- Clamps a water block onto a server socket; 1,500 a year, air to 60 °C. Datum: centre of underside, z up.
- Block body, 74.6 × 52.6 mm, R6 corners, rises through it; the 84 × 68 mm flange bears underneath. M3 ISO 7045 screws on 45 × 61 mm, heads not proud.
- M4 studs at (±51.25, ±29), tips at z 10.5. Nuts with 10.6 mm flanges press down at least 333 N each, the older LGA3647 socket's load; their thread starts 2.5 mm above the seat and needs 4 mm engaged.
- A retainer surrounds each nut: x 43.5 to 58.9, y 19.9 to 36.9. Three 2.4 mm posts, offset (−5.8, 6.1), (2.2, 6.5), (−5.2, −4.5) from the nut, end flush below in 4.6 mm heads.
- Latch wires, 1.5 mm, pivot at y ±21.7, 0.85 mm above the seat. Their legs hang at x 54.7 to 57.2 and must stop 30° outward; the pivot then pushes inward with 120 N, reachable through a retainer gap, x 51 to 54.6, 1.7 mm high.
- Mark the front right corner.

Stud height fixes the nut seats: 10.5 − 2.5 − 4 puts them at z = 4. The rails need more, because the screw heads take 2.5 mm, so I use a 6.5 mm plate with 4 mm pocket floors. With 333 N on a 9.25 mm lever, the 6.2 mm of full-height rail beside a screw seat sees 71 MPa; 6061-T6 yields near 275, so the rail would bear nearly four times this least load.

At 1,500 a year I mill it from flat bar and anodise it. The window, 75.2 × 53.2 mm, clears the block by 0.3 mm a side. Stud holes are 5 mm with 7 mm lead-ins below, and the 2.6 mm post holes are countersunk to 4.6 mm.

A notch at each corner passes the wire's leg, and its end, at y = 25.4, stops the leg at 30°. A rib 3.05 × 0.95 × 1.4 mm backs the pivot, with 2.5 mm behind it for a 2 mm cutter. A 3 mm chamfer marks the corner.

The model, in CadQuery:

```python
"""Frame."""

from math import cos, radians, tan
import cadquery as cq

LENGTH, WIDTH, THICK = 118, 78, 6.5
WINDOW_L, WINDOW_W, WINDOW_R = 75.2, 53.2, 5.5
BLOCK_PITCH = (45, 61)  # four M3 screws into the water block
SCREW_HOLE_D, SEAT_D, SEAT_DEPTH = 3.5, 6.2, 2.5  # for ISO 7045 pan heads
FLOOR = 4  # metal under the nuts
POCKET_X, POCKET_Y, RIM, POCKET_R = 41.4, 17.4, 1.2, 3.3
CORNER_X, NOTCH_X, NOTCH_R = 57.6, 54.3, 1.1
PIN_1_CHAMFER, EDGE_BREAK = 3, 0.2
NUT_X, NUT_Y = 51.25, 29  # over the LGA4677 bolster plate's studs; a scaled pitch, to be checked against the socket drawing
STUD_HOLE_D, STUD_FUNNEL_D = 5, 7
POST_HOLE_D = 2.6
BLOCK_FACE = -9.1
DISH_AT = (-5.8, 6.1)
POSTS = [DISH_AT, (2.2, 6.5), (-5.2, -4.5)]
HEAD_D = 4.6
GROOVE_W = 1.7
RIB_X, RIB_H = 0, 1.4  # a rib of the frame under the retainer backs the pivot when the wire is pushed against its unlocked stop
WIRE_D = 1.5
SWING = 30  # from locked to unlocked
PIVOT_Y, PIVOT_Z = -7.3, GROOVE_W / 2
NOTCH_END = NUT_Y + PIVOT_Y + (FLOOR + PIVOT_Z) * tan(radians(SWING)) + WIRE_D / 2 / cos(radians(SWING))  # stops the unlocked wire
LIP_Y = PIVOT_Y - GROOVE_W / 2
RIB = (NUT_X + RIB_X, NOTCH_X, NUT_Y + BLOCK_FACE, NUT_Y + LIP_Y)  # its limits in the frame
CORNERS = [(1, 1), (-1, 1), (-1, -1), (1, -1)]
ON_PLANE = (True, True, False)


def four(x, y):
    """A place and its mirror images in the other corners."""
    return [(sx * x, sy * y) for sx, sy in CORNERS]


window = cq.Workplane().box(WINDOW_L, WINDOW_W, THICK, centered=ON_PLANE).edges("|Z").fillet(WINDOW_R)

notches = (  # notches for the wires' legs
    cq.Workplane()
    .rarray(LENGTH, POCKET_Y + NOTCH_END, 2, 2)
    .box(LENGTH - 2 * NOTCH_X, NOTCH_END - POCKET_Y, THICK, centered=ON_PLANE)
    .edges("|Z")
    .fillet(NOTCH_R)
)

pockets = (  # corner pockets, open toward the ends
    cq.Workplane("XY", origin=(0, 0, FLOOR))
    .rarray(LENGTH, POCKET_Y + WIDTH / 2 - RIM, 2, 2)
    .box(LENGTH - 2 * POCKET_X, WIDTH / 2 - RIM - POCKET_Y, THICK, centered=ON_PLANE)
    .edges("|Z")
    .fillet(POCKET_R)
)

x0, x1, y0, y1 = RIB
ribs = (  # ribs behind the wires' pivots
    cq.Workplane("XY", origin=(0, 0, FLOOR))
    .rarray(x0 + x1, y0 + y1, 2, 2)
    .box(x1 - x0, y1 - y0, RIB_H, centered=ON_PLANE)
)

frame = (
    cq.Workplane()
    .box(2 * CORNER_X, WIDTH, THICK, centered=ON_PLANE)
    .edges(">X and <Y")
    .chamfer(PIN_1_CHAMFER)
    .union(cq.Workplane().box(LENGTH, 2 * POCKET_Y, THICK, centered=ON_PLANE))
    .cut(window)
    .cut(notches)
    .cut(pockets)
    .union(ribs)
)

frame = (
    frame.faces(">Z")
    .workplane(origin=(0, 0, 0))
    .rarray(*BLOCK_PITCH, 2, 2)
    .cboreHole(SCREW_HOLE_D, SEAT_D, SEAT_DEPTH)
)
frame = frame.faces(">Z").edges().chamfer(EDGE_BREAK)

# from the underside
frame = (
    frame.faces("<Z")
    .workplane(origin=(0, 0, 0))
    .pushPoints(four(NUT_X, NUT_Y))
    .cskHole(STUD_HOLE_D, STUD_FUNNEL_D, 90)
)
frame = (
    frame.faces("<Z")
    .workplane(origin=(0, 0, 0))
    .pushPoints([at for x, y in POSTS for at in four(NUT_X + x, NUT_Y + y)])
    .cskHole(POST_HOLE_D, HEAD_D, 90)
)

result = frame
```
